If the crucible in our silicon furnace cracks, this tray has to catch the whole charge: 250 kg at about 1,420 °C, which takes 107 litres once frozen. All of it must stay below the joint with the wall above.

Take the tray's underside as zero. It lies on a flat felt disc, 990 mm across, inside a jacket with a 992 mm bore. The wall ring above has a 980 mm shoulder at 230 mm and a rim, 960 mm outside and 940 mm inside, reaching 15 mm lower. It brings down about 230 kg.

Upright tubes pass through, with no opening below 240 mm. Six are 120 mm across, at radius 335 mm (0 and 180 degrees), 310 mm (90 and 270) and 350 mm (45 and 225). A 170 mm one is in the centre. They stay cooler than the tray.

Tongs lift it from outside. The furnace holds argon at 20 mbar. Build rate: 100 a year.

The volume has to come from a basin with seven holes in its floor. I raise a collar with a 10 mm wall round each hole, up to the brim, so there is no joint or opening below the liquid. The net area is 562,000 mm². From the 15 mm floor to the wall's joint at 214 mm, that holds 562,000 x 199 = 112 litres.

Graphite stays solid far above 1,420 °C. The felt supports the whole floor, so 15 mm is enough.

The six outer bores are 128 mm, 4 mm clear of the tubes all round. The hot tray grows about 350 x 4.5e-6 x 1,300 = 2 mm outward at that radius. The centre bore is 172 mm, since growth there is small.

The rim recess is 962 mm across and 16 mm deep, so the wall rests on its shoulder. A groove 5 mm deep takes the tongs.

The blank is turned, then the basin is milled. At least 46 mm between collars and wall lets the cutter through.

The model, in CadQuery:

```python
"""Spill tray."""

import math

import cadquery as cq

STEP_D = 980
PLAY = 1  # in height, under the wall's rim, so that its shoulder bears
LOOSE = 2  # on the diameter, round the wall's rim and the centre tube
GRIP_H, GRIP_DEEP, GRIP_DOWN = 25, 5, 50  # groove for tongs round the tray
LINER_BORE = 940
RIM_D = 960
RIM_H = 15
TRAY_H, TRAY_FLOOR, COLLAR_WALL = 230, 15, 10  # 112 litres below the liner's joint; the frozen charge takes 107
COLLAR_BORE = 128  # the hot tray grows 2 outward past pipes and sleeves
HEATER_POST_R, DISC_POST_R, EXHAUST_R = 335, 310, 350  # the six outer tubes, in pairs
HEATER_ANGLES, DISC_ANGLES, EXHAUST_ANGLES = (0, 180), (90, 270), (45, 225)
GUARD_D = 170


def on_circle(radius, angles):
    return [(radius * math.cos(math.radians(a)), radius * math.sin(math.radians(a))) for a in angles]


ELECTRODES = on_circle(HEATER_POST_R, HEATER_ANGLES) + on_circle(DISC_POST_R, DISC_ANGLES)
EXHAUSTS = on_circle(EXHAUST_R, EXHAUST_ANGLES)
PORTS = ELECTRODES + EXHAUSTS


def gripped(diameter, top):
    """Top of an outside line (r, z), with its groove for tongs."""
    r, z = diameter / 2, top - GRIP_DOWN
    return [(r, z - GRIP_H), (r - GRIP_DEEP, z - GRIP_H), (r - GRIP_DEEP, z), (r, z), (r, top)]


TRAY_OUTSIDE = [(STEP_D / 2, 0), *gripped(STEP_D, TRAY_H)]

# rim for the lowest liner
rim = (
    cq.Workplane("XY", origin=(0, 0, TRAY_H - RIM_H - PLAY))
    .circle((RIM_D + LOOSE) / 2)
    .circle(LINER_BORE / 2)
    .extrude(TRAY_H)
)

# inside of the tray, round the collars
inside = (
    cq.Workplane("XY", origin=(0, 0, TRAY_FLOOR))
    .circle(LINER_BORE / 2)
    .circle((GUARD_D + LOOSE) / 2 + COLLAR_WALL)
    .pushPoints(PORTS)
    .circle(COLLAR_BORE / 2 + COLLAR_WALL)
    .extrude(TRAY_H)
)

bores = (
    cq.Workplane("XY")
    .circle((GUARD_D + LOOSE) / 2)
    .pushPoints(PORTS)
    .circle(COLLAR_BORE / 2)
    .extrude(TRAY_H)
)

tray = (
    cq.Workplane("XZ")
    .polyline([(0, 0), *TRAY_OUTSIDE, (0, TRAY_H)])
    .close()
    .revolve(360, (0, 0, 0), (0, 1, 0))
    .cut(rim)
    .cut(inside)
    .cut(bores)
)

result = tray
```
